This housing is a welding robot's elbow: it rides on the upper arm, so its weight loads the shoulder, and it holds two drives. The elbow's gears run in a sealed grease room with their motor outside, on the far face; the belt motor sits in a sealed room, with the plugs for itself and the two wrist motors, which a fitter must reach. From a point on the elbow axis (x forward, y along that axis, z up, in mm), the elbow reducer seats at y = −49 (126 pilot, 159 flange, twelve M8 on 144) and its motor at y = 25 (110 spigot, four M8 on 145). The forearm's roll axis lies along x at z = 250, with its reducer at x = 238 (115 pilot, twelve M5 on 132), a 47 × 7 shaft bearing at x = −4 and a 60-frame belt motor 99.5 toward +y; a 15 kg wire feeder stands on top on four M8 at x = 30 and 165, y = ±40, peak torque is 1,029 N m about the elbow, the forearm bends its seat with 190 N m, and 300 are needed a year. The upper arm's stop lug, 24° wide, swings through 150° in the face at y = −80, between two 25 mm buffers that this housing carries at 101 mm radius, and seven leads enter through an M50 gland in the far wall (y = 21) at x = 128, z = 128.

Two crossing drives, a closed room and a mount on top make this a cored casting. It is aluminium A356, because iron would weigh 2.6 times as much on the end of the upper arm.

A barrel of 87 mm radius surrounds the roll axis and bulges toward the belt motor. Below it a hollow web, 81 mm deep, leads to the elbow reducer's boss. Walls are 8 to 9 mm. As a plain tube the barrel sees 190 N m / 166 cm³, about 1 MPa, so strength doesn't set its wall. The front ring is 24 mm deep for the reducer's pilot and M5 threads, and the rear bulkhead 16 mm for the bearing.

The sand mould parts along the middle and both halves draw sideways. An opening in the near side lets hands reach the plugs.

The elbow reducer's pilot and its motor's spigot are cut in one set-up, within a 0.06 mm zone, because the motor's shaft carries the reducer's input gear.

The model, in CadQuery:

```python
"""Elbow housing."""

import math
import cadquery as cq

UP = (0, 0, 1)
FRONT = (1, 0, 0)
REAR = (-1, 0, 0)
FAR = (0, 1, 0)
NEAR = (0, -1, 0)


def on(way, x=0, y=0, z=0):
    """A place whose own z axis points along way, out of a face."""
    return cq.Location(cq.Plane((x, y, z), FAR if way[0] else FRONT, way))


def shift(x=0, y=0, z=0):
    return cq.Location((x, y, z))


def turn_z(angle):
    return cq.Location((0, 0, 0), (0, 0, 1), angle)


def polar(radius, angle):
    return radius * math.cos(math.radians(angle)), radius * math.sin(math.radians(angle))


def ring(at, radius, count, start=0):
    return [at * shift(*polar(radius, start + 360 * k / count)) for k in range(count)]


def spots(at, points):
    return [at * shift(u, v) for u, v in points]


def corners(at, length, width):
    return spots(at, [(u * length / 2, v * width / 2) for u in (-1, 1) for v in (-1, 1)])


def lifted(places, height):
    return [at * shift(0, 0, height) for at in places]


class Holes:
    def __init__(self, at, d, depth, kind="drill", pitch=0):
        self.at = at
        self.d = d
        self.depth = depth
        self.kind = kind  # drill, tap, ream, spotface, bore, or seat: a bore that fits, with a lead-in
        self.pitch = pitch  # of a fine thread


class Notch:
    """Half of a joint's zero mark. It runs out along the place's x axis, and at zero a key slides into both halves."""

    def __init__(self, at, inner, outer):
        self.at = at
        self.inner = inner
        self.outer = outer


class Stop:
    """A lug on the upper arm runs in a rebate of the housing, from a buffer at one end to a buffer at the other."""

    def __init__(self, face, rim, radius, buffer, stud, first, last):
        self.face = face
        self.rim = rim
        self.radius = radius
        self.buffer = buffer  # diameter and length
        self.stud = stud
        self.first = first  # where the lug's middle stands at the controller's limits
        self.last = last

    @property
    def depth(self):
        return self.buffer + 2 * STOP_GAP

    def seats(self):
        """Where the buffers stand, in the rebate's own plane."""
        return [turn_z(angle + side * (STOP_SPARE + STOP_LUG / 2)) * on((0, -side, 0), self.radius, side * self.buffer, -self.buffer / 2 - 1)
                for side, angle in ((-1, self.first), (1, self.last))]

    def threads(self):
        return Holes([self.face * at for at in self.seats()], self.stud, 2 * self.stud, "tap")


ELBOW_RISE = 250
LEAN = 5
DRAFT = 1.5
STOCK = 3  # on the faces of castings that are machined
FLOAT = 0.5  # behind the outer ring of a support bearing: the reducer locates the shaft
LEAD_IN = 0.5
CLEAR = {3: 3.4, 4: 4.5, 5: 5.5, 6: 6.6, 8: 9, 10: 11, 12: 13.5}
GLAND_W = 2.7
GLAND_H = 1.6
ZERO_W, ZERO_H = 6, 3  # the notches that the axes are zeroed by
STOP_LUG, STOP_SPARE, STOP_GAP, STOP_CORNER = 24, 2, 2, 6.5  # a lug's angle, degrees past the controller's limits, running gap, a rebate's corners


class Servo:
    def __init__(self, spigot, pcd):
        self.spigot = spigot
        self.pcd = pcd


class Reducer:
    """The case's flange seats on z = 0; the output face looks up."""

    def __init__(self, od, pilot, depth, out_z, pcd, count):
        self.od = od
        self.pilot = pilot
        self.depth = depth
        self.out_z = out_z
        self.pcd = pcd
        self.count = count


SERVO_2KW = Servo(110, 145)
RV3 = Reducer(159, 126, 30, 36, 144, 12)  # cycloidal 42N
SW4 = Reducer(147, 115, 32.5, 25, 132, 12)  # hollow strain wave 32
SHAFT_BEARING = (35, 47, 7)
BELT_PITCH = 5
SMALL_PULLEY = 24
LARGE_PULLEY = 36
J4_BELT = 70


def pitch_radius(teeth):
    return teeth * BELT_PITCH / math.tau


def belt_centres(first, second, teeth):
    spread, free = pitch_radius(first) - pitch_radius(second), (teeth - (first + second) / 2) * BELT_PITCH
    return (free + math.sqrt(free**2 - 8 * spread**2)) / 4


def case_holes(at, unit):
    return ring(at, unit.pcd / 2, unit.count)


def servo_holes(at, servo):
    return ring(at, servo.pcd / 2, 4, 45)


def o_ring_room(at, d):
    return Holes([at], d + 2 * GLAND_W, GLAND_H, "bore")


PILOT_H = 3  # how far a reducer's output enters the link that it carries
JOINT_FACE, ARM_FACE = -80, -82  # the housings' faces and the upper arm's
OUTPUT_Y = ARM_FACE - PILOT_H
J3_ZERO = 120
J3_RANGE = (-90 - LEAN, 60 - LEAN)  # down is plus
GREASE_THREAD = 10  # DIN 908 M10 x 1
PLUG_SEAT_D, PLUG_SUNK = 16, 2  # where the casting isn't faced, a plug's sealing ring lies on a spot face, DIN 3852
BARREL_R, BARREL_REAR, BARREL_FRONT, ELBOW_WALL, BULKHEAD, J4_RING = 87, -4, 238, 8, 16, 24
BULGE_R, BULGE_END = 68, 110  # round the J4 motor
J4_CENTRES = belt_centres(LARGE_PULLEY, SMALL_PULLEY, J4_BELT)
J3_BOSS_R, J3_MOTOR_Y, J3_PAD_T, WEB_NEAR, WEB_FAR = 118, 25, 12, -60, 21
WEB_SCREWS = [(-54, 136), (112, 74)]
WEB = [(-80, 0, 0), (104, 0, 0), (124, 46, 60), (230, 163, 20), (230, 226, 12), (2, 226, 12), (2, 158, 6), (-80, 158, 12)]
J3_LUG_X, J3_LUG_Z, J3_LUG_H, J3_LUG_NEAR, J3_LUG_FAR, J3_GREASE_Y = 140, 11, 41, 34, 14, -10
SERVICE = [(58, 122, 60), (198, 122, 62), (198, 299, 15), (58, 299, 42)]
SERVICE_Y = -104
SERVICE_RIM = 13
SERVICE_RIM_H = 17  # behind the rim and its screw bosses the neck is cored to the wall
SERVICE_SCREWS = [(66, 200), (128, 130), (190, 200), (187, 288), (100, 291)]
ELBOW_PLUGS = on(NEAR, 128, -30, 215)
PLUG_BLOCK_SCREWS = 30
PLUG_RIB_T = 9
PLUG_RIB = [(13, 166, 0), (45, 168, 0), (45, 180, 0), (-16, 225, 4), (-30, 225, 0), (-30, 205, 4)]
HARNESS_GLAND = 50
HOLDER_SPOTS = [(-32, -11), (-32, 11)]
FEEDER_PAD_Z = 340
FEEDER_PAD_W = 104
FEEDER_SCREWS, FEEDER_LEADS, LEAD_HOLE = [(x, y) for x in (30, 165) for y in (-40, 40)], (66, -28), 20
REAR_SCREWS = [polar(BARREL_R - 11, 135), polar(BARREL_R - 11, 225), (45, 68), (45, -68), (J4_CENTRES + BULGE_R - 11, 0)]
MOTOR_WINDOW = (88, 66, 9)
PLATE_SCREWS = (50, 82)
J3_SEAT_Y = OUTPUT_Y + RV3.out_z
J3_FACE, J3_SEAT, J3_MOTOR_SEAT = on(NEAR, y=JOINT_FACE), on(NEAR, y=J3_SEAT_Y), on(FAR, y=J3_MOTOR_Y)
J4_SEAT, J4_REAR = on(FRONT, BARREL_FRONT, 0, ELBOW_RISE), on(REAR, BARREL_REAR, 0, ELBOW_RISE)
J4_PLATE = J4_REAR * shift(J4_CENTRES, 0)
J3_GREASE = [on(FRONT, J3_LUG_X, J3_GREASE_Y, J3_LUG_Z)]
ELBOW_DRAINS, DRAIN_SUNK = spots(J4_REAR, [polar(44, side * angle) for angle in (60, 150) for side in (-1, 1)]), 6  # the fixture's bolts pass here too
SERVICE_FACE, FEEDER_PAD = on(NEAR, y=SERVICE_Y), on(UP, z=FEEDER_PAD_Z)
GATE_PAD, GATE_PAD_R = on(FAR, BULGE_END / 2, round(J4_CENTRES + BULGE_R + 1), ELBOW_RISE), 14  # the sprue is cut off here
HARNESS_ENTRY, HOLDER_SEAT = on(FAR, 128, WEB_FAR, 128), on(FAR, 90, WEB_FAR, 140)
J3_STOP = Stop(J3_FACE, J3_BOSS_R, 101, 25, 8, LEAN - 90 + J3_RANGE[0], LEAN - 90 + J3_RANGE[1])
ELBOW_NOTCHES = Notch(J3_FACE * turn_z(J3_ZERO), 92, J3_BOSS_R), Notch(J4_SEAT, 78, BARREL_R + 2)
ELBOW_HOLES = {
    "J3 flange room": Holes([J3_FACE], RV3.od + 3, J3_SEAT_Y - JOINT_FACE, "bore"),
    "J3 pilot": Holes([J3_SEAT], RV3.pilot, RV3.depth + 3, "bore"),
    "J3 O-ring": o_ring_room(J3_SEAT, RV3.pilot),
    "J3 case screws": Holes(case_holes(J3_SEAT, RV3), 8, 23, "tap"),
    "service screws": Holes(spots(SERVICE_FACE, SERVICE_SCREWS), 4, 11, "tap"),
    "J3 motor spigot": Holes([J3_MOTOR_SEAT], SERVO_2KW.spigot, J3_PAD_T, "bore"),
    "J3 motor O-ring": o_ring_room(J3_MOTOR_SEAT, SERVO_2KW.spigot),
    "J3 motor screws": Holes(servo_holes(J3_MOTOR_SEAT, SERVO_2KW), 8, 22, "tap"),
    "buffer threads": J3_STOP.threads(),
    "harness gland": Holes([HARNESS_ENTRY], HARNESS_GLAND + 0.5, ELBOW_WALL, "bore"),
    "harness bracket screws": Holes(spots(HOLDER_SEAT, HOLDER_SPOTS), 5, ELBOW_WALL, "tap"),
    "plug block screws": Holes(spots(ELBOW_PLUGS, [(u * PLUG_BLOCK_SCREWS / 2, 0) for u in (-1, 1)]), 4, 11, "tap"),
    "J3 plug seat": Holes(J3_GREASE, PLUG_SEAT_D, PLUG_SUNK, "spotface"),
    "J3 grease": Holes(lifted(J3_GREASE, -PLUG_SUNK), GREASE_THREAD, 14, "tap", 1),
    "J3 grease way": Holes(J3_GREASE, 8, 92),
    "J4 pilot": Holes([J4_SEAT], SW4.pilot, J4_RING, "seat"),
    "J4 case screws": Holes(case_holes(J4_SEAT, SW4), 5, 14, "tap"),
    "shaft bearing": Holes([J4_REAR], SHAFT_BEARING[1], SHAFT_BEARING[2] + FLOAT, "seat"),
    "shaft passage": Holes([J4_REAR], 43, BULKHEAD, "bore"),
    "wrist leads": Holes(spots(J4_REAR, [(-54, 0)]), 24, BULKHEAD),
    "plate screws": Holes(corners(J4_PLATE, *PLATE_SCREWS), 5, 13, "tap"),
    "cover screws": Holes(spots(J4_REAR, REAR_SCREWS), 5, 13, "tap"),
    "web screws": Holes(spots(on(NEAR, y=WEB_NEAR), WEB_SCREWS), 6, WEB_FAR - WEB_NEAR, "tap"),
    "drain holes": Holes(lifted(ELBOW_DRAINS, -DRAIN_SUNK), CLEAR[6], BULKHEAD - DRAIN_SUNK),
    "feeder screws": Holes(spots(FEEDER_PAD, FEEDER_SCREWS), 8, 28, "tap"),
    "feeder leads": Holes(spots(FEEDER_PAD, [FEEDER_LEADS]), LEAD_HOLE, 30),
}


def outline(points):
    """A face through corners (u, v, radius)."""
    shape = cq.Face.makeFromWires(cq.Wire.makePolygon([cq.Vector(u, v, 0) for u, v, _ in points], close=True))
    for u, v, radius in points:
        if radius:
            corner = min(shape.Vertices(), key=lambda p: math.hypot(p.X - u, p.Y - v))
            shape = shape.fillet2D(radius, [corner])
    return shape


def rounded(length, width, radius):
    u, v = length / 2, width / 2
    return outline([(-u, -v, radius), (u, -v, radius), (u, v, radius), (-u, v, radius)])


def egg(first, second, apart):
    """Two circles on the u axis and their tangents."""
    turn = math.degrees(math.acos((first - second) / apart))
    (u0, v0), (u1, v1) = polar(first, turn), polar(second, turn)
    wire = (
        cq.Workplane()
        .moveTo(u0, v0)
        .threePointArc((-first, 0), (u0, -v0))
        .lineTo(apart + u1, -v1)
        .threePointArc((apart + second, 0), (apart + u1, v1))
        .close()
        .val()
    )
    return cq.Face.makeFromWires(wire)


def inset(shape, amount):
    return cq.Face.makeFromWires(shape.outerWire().offset2D(-amount, "arc")[0])


def prism(at, shape, height, taper=0):
    if taper:
        base = shape.outerWire()
        top = base.offset2D(-abs(height) * math.tan(math.radians(taper)), "intersection")[0]
        return cq.Solid.makeLoft([base, top.moved(shift(0, 0, height))], True).moved(at)
    return cq.Solid.extrudeLinear(shape, cq.Vector(0, 0, height)).moved(at)


def boss(places, radius, height, taper=DRAFT):
    if taper:
        body = cq.Solid.makeCone(radius, radius - height * math.tan(math.radians(taper)), height)
    else:
        body = cq.Solid.makeCylinder(radius, height)
    return cq.Compound.makeCompound([body.moved(at) for at in places])


def machine(body, holes):
    for hole in holes.values():
        drill = cq.Solid.makeCylinder(hole.d / 2, hole.depth, cq.Vector(0, 0, -hole.depth))
        body = body.cut(cq.Compound.makeCompound([drill.moved(at) for at in hole.at]))
        if hole.kind == "seat":
            lead = cq.Solid.makeCone(hole.d / 2, hole.d / 2 + LEAD_IN, LEAD_IN, cq.Vector(0, 0, -LEAD_IN))
            body = body.cut(cq.Compound.makeCompound([lead.moved(at) for at in hole.at]))
    return body


def rebate(stop):
    """The lug's way. It is open to the outside, so the buffers can be seen and changed."""
    inner, outer = stop.radius - stop.buffer / 2 - 1 - STOP_GAP, stop.rim + 2 * STOP_CORNER + 1
    start, end = ([(at * shift(math.sqrt(r**2 - stop.buffer**2) - stop.radius)).toTuple()[0][:2] for r in (inner, outer)]
                  for at in stop.seats())
    middle = (stop.first + stop.last) / 2
    return (
        cq.Workplane("XZ", origin=(0, JOINT_FACE, 0))
        .moveTo(*start[0])
        .lineTo(*start[1])
        .threePointArc(polar(outer, middle), end[1])
        .lineTo(*end[0])
        .threePointArc(polar(inner, middle), start[0])
        .close()
        .extrude(-stop.depth)
        .edges("|Y")
        .fillet(STOP_CORNER)
    )


def cut_notches(body, *notches):
    for notch in notches:
        length = notch.outer + ZERO_W - notch.inner
        floor = notch.at * shift(notch.inner + length / 2, 0, -ZERO_H)
        body = body.cut(prism(floor, rounded(length, ZERO_W, 2.5), ZERO_H))
    return body


def barrel_outline(x=0, wall=0):
    """Round the J4 shaft and its motor; toward the front the bulge runs out."""
    t = max(x - BULGE_END, 0) / (BARREL_FRONT - BULGE_END)
    t = t * t * (3 - 2 * t)
    return egg(BARREL_R - wall, BULGE_R + (BARREL_R - 3 - BULGE_R) * t - wall, J4_CENTRES + (5 - J4_CENTRES) * t)


def barrel(rear, front, wall):
    straight = prism(on(FRONT, rear, 0, ELBOW_RISE), barrel_outline(0, wall), BULGE_END - rear)
    stations = [BULGE_END + (front - BULGE_END) * k / 5 for k in range(6)]
    wires = [barrel_outline(x, wall).outerWire().moved(on(FRONT, x, 0, ELBOW_RISE)) for x in stations]
    return cq.Workplane(obj=straight).union(cq.Solid.makeLoft(wires))


def both_ways(shape, near, far, taper=DRAFT):
    """A body that is drawn from the parting at y = 0 to both sides; shape is in x and z."""
    return cq.Workplane(obj=prism(on(NEAR), shape, near, taper)).union(prism(on(NEAR), shape, -far, taper))


def web_outline():
    web = cq.Workplane(obj=prism(shift(), outline(WEB), 1)).union(boss([turn_z(90)], J3_BOSS_R, 1, 0))
    return web.faces("<Z").val()


def service_opening():
    """The opening inside the rim, which swells round each screw."""
    opening = prism(SERVICE_FACE * shift(0, 0, 10), inset(outline(SERVICE), SERVICE_RIM), -10 - SERVICE_RIM_H)
    screws = lifted(spots(SERVICE_FACE, SERVICE_SCREWS), -SERVICE_RIM_H)
    return cq.Workplane(obj=opening).cut(boss(screws, 8, SERVICE_RIM_H + 10, 0))


def elbow_skin():
    lug = rounded(50, J3_LUG_H, 5).moved(shift(J3_LUG_X - 25, J3_LUG_Z))
    feeder_pad = (
        cq.Workplane()
        .box(BARREL_FRONT - BARREL_REAR, FEEDER_PAD_W, 30, centered=(False, True, False))
        .translate((BARREL_REAR, 0, FEEDER_PAD_Z - 30))
    )
    return (
        both_ways(web_outline(), -WEB_NEAR, WEB_FAR)
        .edges(">Y")
        .fillet(4)
        .union(boss([on(NEAR, y=WEB_NEAR + 1)], J3_BOSS_R - 2, WEB_NEAR + 1 - JOINT_FACE))
        .union(boss([on(FAR, y=WEB_FAR)], J3_BOSS_R - 8, J3_MOTOR_Y - WEB_FAR, 10))
        .union(both_ways(lug, J3_LUG_NEAR, J3_LUG_FAR, 1.2))
        .union(barrel(BARREL_REAR, BARREL_FRONT, 0))
        .union(boss(lifted([GATE_PAD], -4), GATE_PAD_R, 4, 5))
        .union(prism(on(NEAR, y=WEB_NEAR + 20), outline(SERVICE), WEB_NEAR + 20 - SERVICE_Y, DRAFT))
        .union(feeder_pad)
    )


def elbow_room():
    wall, ring_y = ELBOW_WALL, J3_SEAT_Y + ELBOW_WALL
    room = (
        cq.Workplane(obj=prism(on(NEAR, y=WEB_FAR - wall), inset(web_outline(), wall + 1), WEB_FAR - WEB_NEAR - 2 * wall))
        .cut(boss([on(FAR, y=JOINT_FACE)], J3_BOSS_R - 2, ring_y - JOINT_FACE, 0))
        .cut(boss([on(FAR, y=JOINT_FACE) * turn_z(180)], RV3.pcd / 2 + 10, J3_MOTOR_Y - JOINT_FACE, 0))
        .cut(boss([on(REAR, J3_LUG_X, J3_GREASE_Y, J3_LUG_Z)], 11, 70, 0))
        .cut(boss([on(REAR, BARREL_FRONT, 0, ELBOW_RISE)], BARREL_R, J4_RING, 0))
        .cut(boss([on(FRONT, BARREL_REAR, 0, ELBOW_RISE)], BARREL_R, BULKHEAD, 0))
        .union(barrel(BARREL_REAR + BULKHEAD, BARREL_FRONT - J4_RING, wall))
        .union(service_opening())
        .union(prism(on(NEAR, y=WEB_NEAR + 20), inset(outline(SERVICE), wall), WEB_NEAR + 20 - SERVICE_Y - SERVICE_RIM_H, DRAFT))
        .union(prism(J4_PLATE * shift(0, 0, 10), rounded(*MOTOR_WINDOW), -BULKHEAD - 12))
        .union(boss(lifted(ELBOW_DRAINS, -DRAIN_SUNK), 7, DRAIN_SUNK + 10, -3))
    )
    for at in ELBOW_HOLES["plug block screws"].at:
        x = at.toTuple()[0][0]
        room = room.cut(prism(on(FRONT, x - PLUG_RIB_T / 2), outline(PLUG_RIB), PLUG_RIB_T))
    return room


def elbow_j3_room():
    return boss([on(NEAR, y=J3_MOTOR_Y - J3_PAD_T)], RV3.pilot / 2 - STOCK, J3_MOTOR_Y - J3_PAD_T - J3_SEAT_Y, 0)


housing = elbow_skin().cut(elbow_room()).cut(elbow_j3_room())
housing = housing.cut(rebate(J3_STOP))
housing = cut_notches(housing, *ELBOW_NOTCHES)
housing = machine(housing, ELBOW_HOLES)

result = housing
```
